The bracket turns on a wrist pitch servo and carries the roll servo in front of it. Each set of two desktop arms has two brackets: 3,000 a year.

Datum: pitch axis along Y, X forward.

1. Pitch horn and idler: faces at y = ±14.5, 16 mm across, four 1.6 mm holes on a 12 mm circle. Screws may enter 3 mm at most. The horn may be on either side.
2. The pitch servo's nose corners come 13.4 mm from the axis as the bracket turns ±100°.
3. Roll servo: output axis along X. The rear of its case is at x = 19 and spans y = -24.5 to 9.5, z = ±10. Holes for 2 mm screws in that rear face are at y = 7.5 and -22.5, z = ±8.
4. Its two plugs, 9.5 mm wide, leave rearward at y = -10.3, z = ±7.9, and must come out with the servo in place.
5. Pitch stall torque is 0.52 N m. A sideways push on the hand puts 0.6 N m on the pitch joint. Indoor use.

Only 5.6 mm lies between the sweeping nose corners and the roll servo's rear. A web from x = 16.5 to 19 fits there. The screws that hold the roll servo enter from behind, and their 1.3 mm heads end at 15.2, still 1.8 mm clear of the nose.

Two cheeks run back from the web to horn and idler. With outer faces at y = ±17.5, the core's draft would leave them only 2.8 to 2.9 mm thick at the screws, and 6 mm screws, driven home, would enter by up to 3.2 mm: 0.2 mm more than is allowed. So the outer faces stand at y = ±17.8, and the cheeks are 3.1 to 3.2 mm thick there; the screws enter by 2.8 to 2.9 mm. Raised arcs ahead of the rims stop and centre the fork. Stall torque in one cheek gives 520 / (3.1 × 17² / 6), under 4 MPa; the sideways push puts 600 / 29 = 21 N along each cheek.

Lips 1.5 mm high along the web's upper and lower edges locate the servo's case. Beside each socket, a notch 10.6 mm wide is open to the web's edge, so a plug can be drawn back and lifted out sideways.

I mould it in PC-ABS: the core draws rearward out of the fork, and two slides form the outsides of the cheeks.

CAD program (CadQuery, mm):

```python
"""Wrist bracket."""

import math
import cadquery as cq

ROLL_X = 45  # wrist pitch axis to the face of the roll horn
WALL = 2.5
DRAFT = 1
FINE_DRAFT = 0.6
SLIP, NIP = 0.1, 0.05  # play a side round a servo, and where its screws draw walls or cheeks in
LEAD_IN = 0.4
CLEAR_2 = 2.2
REST_H = 1.2  # arcs inside a fork's cheeks: they end its way in, and centre it on the rims of horn and idler
NOSE = 9.5
HALF = 10
FACE = 11.5
HORN = 14.5
HORN_D = 16
CIRCLE = 12
HOLES = [(x, y) for x in (7.5, -22.5) for y in (-8, 8)]
SOCKET = (-10.3, 7.9, -9)
PLUG_WAY = 10.6
CHEEK_HALF, CHEEK_R = 17.8, 8.5  # thick enough, despite the core's draft, that 6 mm screws enter horn and idler by less than 3
WRIST_REST = 5.5
WEB_X, WEB_HALF, WEB_RIGHT, LIP_H = 16.5, 12, -25.5, 1.5
FAR = 60


def lean(depth, angle=DRAFT):
    return depth * math.tan(math.radians(angle))


def about_u(*half):
    """An outline that is symmetric about its first axis."""
    return [*half, *[(u, -v) for u, v in reversed(half)]]


def prism(plane, half_length, *half):
    """A symmetric outline, extruded to both sides of a plane."""
    return cq.Workplane(plane).polyline(about_u(*half)).close().extrude(half_length, both=True)


def across(x):
    """Sketch plane (y, z) at x; it faces +X."""
    return cq.Workplane("YZ", origin=(x, 0, 0))


def seat(top, half, depth):
    """A servo's seat, of this half width at its floor, with draft and a lead-in."""
    rim = half + lean(depth, FINE_DRAFT)
    pocket = prism("XZ", FAR, (top - depth, half), (top, rim))
    lead_in = prism("XZ", FAR, (top - LEAD_IN - 0.1, rim - 0.1), (top, rim + LEAD_IN))
    return pocket.union(lead_in)


def plug_notches():
    """The plugs of the roll servo are drawn back into these and lifted out."""
    inner, outer = 5.7, WEB_HALF + 2
    return (
        across(WEB_X)
        .pushPoints([(SOCKET[0], s * (inner + outer) / 2) for s in (1, -1)])
        .rect(PLUG_WAY, outer - inner)
        .extrude(5)
        .edges("|X")
        .fillet(0.6)
    )


back = ROLL_X - HORN - FACE
mouth, root = HORN + NIP + lean(HORN_D, FINE_DRAFT), HORN + NIP - lean(WEB_X - HORN_D / 2, FINE_DRAFT)

cheeks = (
    cq.Workplane("XZ")
    .circle(CHEEK_R)
    .extrude(CHEEK_HALF, both=True)
    .union(prism("XZ", CHEEK_HALF, (0, CHEEK_R), (WEB_X, CHEEK_R + 0.5)))
    .cut(prism("XY", FAR, (-CHEEK_R - 1, mouth + 2 * LEAD_IN), (1 - CHEEK_R, mouth), (WEB_X, root)))
)

rests = (
    prism("XZ", mouth, (0, WRIST_REST - lean(WEB_X)), (WEB_X, WRIST_REST))
    .cut(cq.Workplane("XZ").circle(HORN_D / 2 + NIP).extrude(FAR, both=True))
    .cut(prism("XY", FAR, (0, HORN - REST_H), (WEB_X, HORN - REST_H - lean(WEB_X, FINE_DRAFT))))
)

web = (
    across(WEB_X)
    .polyline(about_u((WEB_RIGHT, WEB_HALF), (NOSE + 1.5, WEB_HALF), (HORN, CHEEK_R + 0.5), (CHEEK_HALF, CHEEK_R + 0.5)))
    .close()
    .extrude(back - WEB_X + LIP_H)
    .edges("|X and (>Z or <Z)")
    .fillet(1.5)
)

bracket = (
    cheeks.union(rests)
    .union(web)
    .cut(seat(back + LIP_H, HALF + SLIP, LIP_H))
    .cut(plug_notches())
    .cut(across(WEB_X).pushPoints(HOLES).circle(CLEAR_2 / 2).extrude(WALL))
    .cut(cq.Workplane("XZ").polarArray(CIRCLE / 2, 0, 360, 4).circle(CLEAR_2 / 2).extrude(FAR / 2, both=True))
)

result = bracket
```
